Under the deck of a robotic mower, this part carries the hinged stop button. Heights count from the lower faces of the deck's four screw bosses, and distances forward from the hinge. The bosses take 3.9 mm screws at x ±56, 8 and 82 forward. The button's trunnions, 4.4 mm across, lie at height 8 from x ±37 to ±42; deck ribs close them in from above at 10.3. Two springs, 9.4 mm inside, push up at x ±20, 30 forward. After a swing of 3° the button's two lugs, at x ±46 and 72 to 84 forward, underside at height 8, must be stopped. Two 12.4 mm magnet posts hang 25 mm below the bosses at x ±20, 74 forward. A blow of 150 N loads the lugs with up to 179 N and the trunnions with 121 N. Rain gets in; 30 mm is free below. We need 20,000 a year.

Bearings, springs and stops all place the same button, so I put them on one moulding. Glass-filled polypropylene is stiff and doesn't mind water.

The plate is 4 mm thick, with a 4 mm rim and two cross ribs below. Its bearings are slots of 4.7 mm, open at the top: the button lies in the deck, the tray comes up under it, and the deck's ribs close the slots.

The stops are two upright ribs whose tops slope by 3°, so the lugs land flat. If one takes the whole 179 N, it sees 179 / (12 × 2.5) = 6 MPa. They stand 10 mm beside the front screws, and this sets the plate's thickness. The 179 N bend it with 179 × 10 = 1790 N mm over some 25 mm of its width. In a plate of 2.5 mm that would make 1790 / (25 × 2.5² / 6) = 69 MPa. This plastic breaks at about 80 MPa, and at about half of that in the weld lines beside holes. At 4 mm the bending is 1790 / (25 × 4² / 6) = 27 MPa.

Hollow pegs, 8.6 mm across and 4 mm high, centre the springs. A window of 64 x 37 mm lets the magnet posts through and drains the rain.

The model, in CadQuery:

```python
"""Stop tray. Screwed under the deck, it carries the stop button's bearings, springs and lower stops, and drains through its window.

Drawn in its place in the mower: the lower faces of the deck's bosses are at z = 234, the hinge is at y = 108, and forward is -y.
"""

import math
import cadquery as cq

CLEAR = 4.4
STOP_HALF = 45
HINGE_Y, HINGE_Z, HINGE_D, HINGE_HALF, STOP_SWING = 108, 242, 4.4, 37, 3  # the swing in degrees
STOP_TRAY_Z = 234
STOP_TRAY_T = 4  # for a blow on one lug, which bends the plate beside its front screw
STOP_LUG_Y = (24, 36)
STOP_SPRINGS = [(-20, 78), (20, 78)]
STOP_SCREWS = [(56, 26), (56, 100)]


def tan(degrees):
    return math.tan(math.radians(degrees))


def both(points):
    """Places on the left side, and their mirror images on the right."""
    return [(side * x, y) for side in (1, -1) for x, y in points]


def post(at, d, z0, z1, draft=0.6):
    """A round boss or core pin, d across at z0, that narrows toward z1."""
    height = abs(z1 - z0)
    return cq.Workplane(
        obj=cq.Solid.makeCone(
            d / 2,
            d / 2 - height * tan(draft),
            height,
            cq.Vector(*at, z0),
            cq.Vector(0, 0, math.copysign(1, z1 - z0)),
        )
    )


def oblong(xs, ys, r, inset=0):
    flat = cq.Sketch().rect(xs[1] - xs[0] - 2 * inset, ys[1] - ys[0] - 2 * inset)
    return flat.vertices().fillet(max(r - inset, 0.3)) if r else flat


def slab(xs, ys, z0, z1, r=0, draft=0.5, inset=0):
    """A block with corners of radius r that has these sizes at z0 and narrows toward z1."""
    foot = oblong(xs, ys, r, inset)
    end = oblong(xs, ys, r, inset + abs(z1 - z0) * tan(draft))
    return (
        cq.Workplane("XY", origin=(sum(xs) / 2, sum(ys) / 2, z0))
        .placeSketch(foot, end.moved(cq.Location(cq.Vector(0, 0, z1 - z0))))
        .loft(ruled=True)
    )


SPRING_PEG = (8.6, 5)  # outside and core
STOP_TRAY = ((-63, 63), (17, 113.5))

top, under, r = STOP_TRAY_Z, STOP_TRAY_Z - STOP_TRAY_T, HINGE_D / 2 + 0.15

# The space above the pressed button's underside, which trims the lugs
pressed = (
    cq.Workplane("YZ")
    .polyline([
        (HINGE_Y, HINGE_Z),
        (HINGE_Y - 100, HINGE_Z - 100 * tan(STOP_SWING)),
        (HINGE_Y - 100, HINGE_Z + 5),
        (HINGE_Y, HINGE_Z + 5),
    ])
    .close()
    .extrude(60, both=True)
)

# Plate with its rim, and the window
tray = (
    slab(*STOP_TRAY, top, under - 4, r=6, draft=1.5)
    .cut(slab(*STOP_TRAY, under - 4, under, r=6, draft=1.5, inset=2.1))
    .cut(slab((-32, 32), (25, 62), top, under, r=6, draft=2))
)

# Ribs under the plate
for y in (68, HINGE_Y):
    tray = tray.union(slab((STOP_TRAY[0][0] + 1, STOP_TRAY[0][1] - 1), (y - 0.9, y + 0.9), under + 1, under - 4))

# Bearings and lower stops
for side in (1, -1):
    x = side * (HINGE_HALF + 2.1)
    tray = tray.union(slab((x - 1.7, x + 1.7), (HINGE_Y - 7, HINGE_Y + 5), top - 1, HINGE_Z + HINGE_D / 2 - 0.1))
    x = side * (STOP_HALF + 1)
    lug = slab((x - 1.3, x + 1.3), (STOP_LUG_Y[0] - 1, STOP_LUG_Y[1]), top - 1, HINGE_Z)
    tray = tray.union(lug.cut(pressed))

# Hinge seat, open at the top
tray = tray.cut(
    cq.Workplane("YZ").center(HINGE_Y, HINGE_Z).circle(r).extrude(50, both=True)
).cut(slab((-50, 50), (HINGE_Y - r, HINGE_Y + r), HINGE_Z, HINGE_Z + 5, draft=-1))

# Spring pegs
for at in STOP_SPRINGS:
    tray = tray.union(post(at, SPRING_PEG[0], top - 1, top + 4))
    tray = tray.cut(post(at, SPRING_PEG[1], top + 4, top))

# Screw holes
tray = tray.cut(
    cq.Workplane("XY", origin=(0, 0, under))
    .pushPoints(both(STOP_SCREWS))
    .circle(CLEAR / 2)
    .extrude(STOP_TRAY_T)
)

result = tray
```
